- Middle shaft of the two-stage gearbox on each of a robot's three main axes.
- Datum: one end of the shaft. The bearing seats' floors are 79.3 apart.
- Ball bearings 20 × 47 × 14 at 0 to 14 and 65 to 79.
- Output wheels: module 2, 20°, shift −0.4, lying between 16 and 45. One has 168 teeth at 180 mm centres; two have 108 teeth at 120 mm. All take a 12-tooth pinion.
- Input wheel: 19.975 mm bore, shrunk on, 46 to 65, with a 6 mm keyway; 144 teeth of module 1.
- Peak: 100 N m of torque, 8.3 kN at the output teeth, reversing.
- The bearings are sealed; the teeth run in oil.
- Three per robot, 3,000 a year.

A 12-tooth pinion of module 2 has a root circle of 20.6 mm. On a 20 mm shaft a separate pinion would have 0.3 mm of wall, so teeth and shaft are one piece.

The teeth run from 14 to 46, which covers all three wheels, so a single shaft serves every axis. A shift of +0.4 avoids undercut. Their end faces are also the shoulders for the near bearing and the input wheel.

The near bearing carries about 5.8 kN at the peak. At the middle of the teeth, 25 mm away, that bends the root section with 145 N m, or 145,000 / 858 = 169 MPa. Case-hardened 16MnCr5 gives hard flanks over a tough core. The journals are ground after hardening, 0.01 over 20 mm. A 16 mm keyseat locates the input wheel, whose tight bore shares the torque.

The part in build123d (millimetres):

```python
"""Pinion shaft."""

import math
from collections import namedtuple
from functools import cache
from build123d import *

LEAD_IN = 0.5
SNUG = 0.01
PRESSURE_ANGLE = 20
BACKLASH = 0.025  # in modules, taken off each tooth: room for growth in hardening, run-out and the place of the bores
Z = Vector(0, 0, 1)
Turned = namedtuple("Turned", "outer inner edge", defaults=((), LEAD_IN))  # (diameter, z) points, z rising
Gear = namedtuple("Gear", "module teeth shift z0 z1")
Key = namedtuple("Key", "width length shaft z")  # DIN 6885 A, on the +x side of its shaft


def polar(r, angle, centre=(0, 0)):
    return centre[0] + r * math.cos(math.radians(angle)), centre[1] + r * math.sin(math.radians(angle))


def steps(z, *rest):
    """Diameters one after another from z: (diameter, where it ends)."""
    starts = [z, *(end for _, end in rest)]
    return [point for (d, end), start in zip(rest, starts) for point in ((d, start), (d, end))]


def contour(shape):
    """Half the section of a turned piece as (radius, z) points, its square outer corners chamfered."""
    inner = list(shape.inner) or [(0, shape.outer[0][1]), (0, shape.outer[-1][1])]
    ring = [Vector(d / 2, z) for d, z in list(shape.outer) + inner[::-1]]
    points = []
    for before, corner, after in zip(ring[-1:] + ring, ring, ring[1:] + ring[:1]):
        a, b = before - corner, after - corner
        if shape.edge and corner.X and min(a.length, b.length) > 0.3 and b.normalized().cross(a.normalized()).Z > 0.98:
            size = min(shape.edge, 0.4 * a.length, 0.4 * b.length)
            points += [corner + a.normalized() * size, corner + b.normalized() * size]
        else:
            points.append(corner)
    return [(p.X, p.Y) for p in points]


def half_section(points):
    """The face through (radius, z) points; a third number rounds that corner."""
    with BuildSketch(Plane.XZ) as section:
        with BuildLine():
            Polyline(*[p[:2] for p in points], close=True)
        make_face()
        for r, z, size in (p for p in points if len(p) == 3):
            fillet(section.vertices().sort_by_distance((r, z, 0))[0], size)
    return section.sketch.face()


def turn(shape):
    revolve(half_section(contour(shape)), Axis.Z)


def tip_diameter(gear):
    return gear.module * (gear.teeth + 2 + 2 * gear.shift)


def flank(module, teeth, shift, r):
    """Half the angle, in degrees, that an involute tooth takes up at radius r."""
    alpha, pitch_r = math.radians(PRESSURE_ANGLE), module * teeth / 2
    roll = math.acos(min(1, pitch_r * math.cos(alpha) / r))
    thickness = module * (math.pi / 2 + 2 * shift * math.tan(alpha) - BACKLASH)
    return math.degrees(thickness / (2 * pitch_r) + math.tan(alpha) - alpha - math.tan(roll) + roll)


def cut_teeth(gear):
    """Cuts spur teeth into the blank that is being built; a tooth stands on +x."""
    tip = tip_diameter(gear) / 2
    root = tip - 2.25 * gear.module
    foot = max(root, gear.module * gear.teeth / 2 * math.cos(math.radians(PRESSURE_ANGLE)))
    side = [(r, flank(*gear[:3], r)) for r in (foot, (foot + tip) / 2, tip + 0.05)]
    edges = []
    for k in range(gear.teeth):
        here, there = 360 * k / gear.teeth, 360 * (k + 1) / gear.teeth
        rise, fall = ([polar(r, here + way * a) for r, a in side] for way in (-1, 1))
        floor = [fall[0], polar(foot, there - side[0][1])]
        if foot > root:
            floor[1:1] = [polar(root, here + side[0][1]), polar(root, there - side[0][1])]
        edges += [Edge.make_three_point_arc(*rise), Edge.make_line(rise[2], fall[2]), Edge.make_three_point_arc(*fall[::-1])]
        edges += [Edge.make_line(a, b) for a, b in zip(floor, floor[1:])]
    gaps = Face(Wire.make_circle(tip + 1), [Wire(edges)])
    extrude(Plane.XY.offset(gear.z0) * gaps, gear.z1 - gear.z0, dir=Z, mode=Mode.SUBTRACT)


def key_floor(key):
    return key.shaft / 2 - 0.6 * key.width


def cut_keyseat(key):
    with BuildSketch(Plane.YZ.offset(key_floor(key))) as slot:
        with Locations((0, key.z)):
            SlotOverall(key.length, key.width, rotation=90)
    extrude(slot.sketch, key.width, mode=Mode.SUBTRACT)


BALL_BEARINGS = {"61900": (10, 22, 6), "3200": (10, 30, 14), "61903": (17, 30, 7), "6003": (17, 35, 10), "6004": (20, 42, 12), "6204": (20, 47, 14),
                 "3805": (25, 37, 10), "61905": (25, 42, 9), "61806": (30, 42, 7), "61809": (45, 58, 7), "61812": (60, 78, 10), "61816": (80, 100, 10),
                 "61820": (100, 125, 13)}  # bore, outside, width
MAIN_PINION = Gear(2, 12, 0.4, 14, 46)
JOURNAL_D, JOURNAL_SEAT, JOURNAL_L = BALL_BEARINGS["6204"]
PINION_SHAFT_L = 79
FIRST_KEY = Key(6, 16, JOURNAL_D, 55)
PINION_SHAFT = Turned(steps(0, (JOURNAL_D + SNUG, MAIN_PINION.z0), (tip_diameter(MAIN_PINION), MAIN_PINION.z1), (JOURNAL_D + SNUG, PINION_SHAFT_L)))


@cache
def make_pinion_shaft():
    with BuildPart() as shaft:
        turn(PINION_SHAFT)
        cut_keyseat(FIRST_KEY)
        cut_teeth(MAIN_PINION)
    return shaft.part


result = make_pinion_shaft()
```
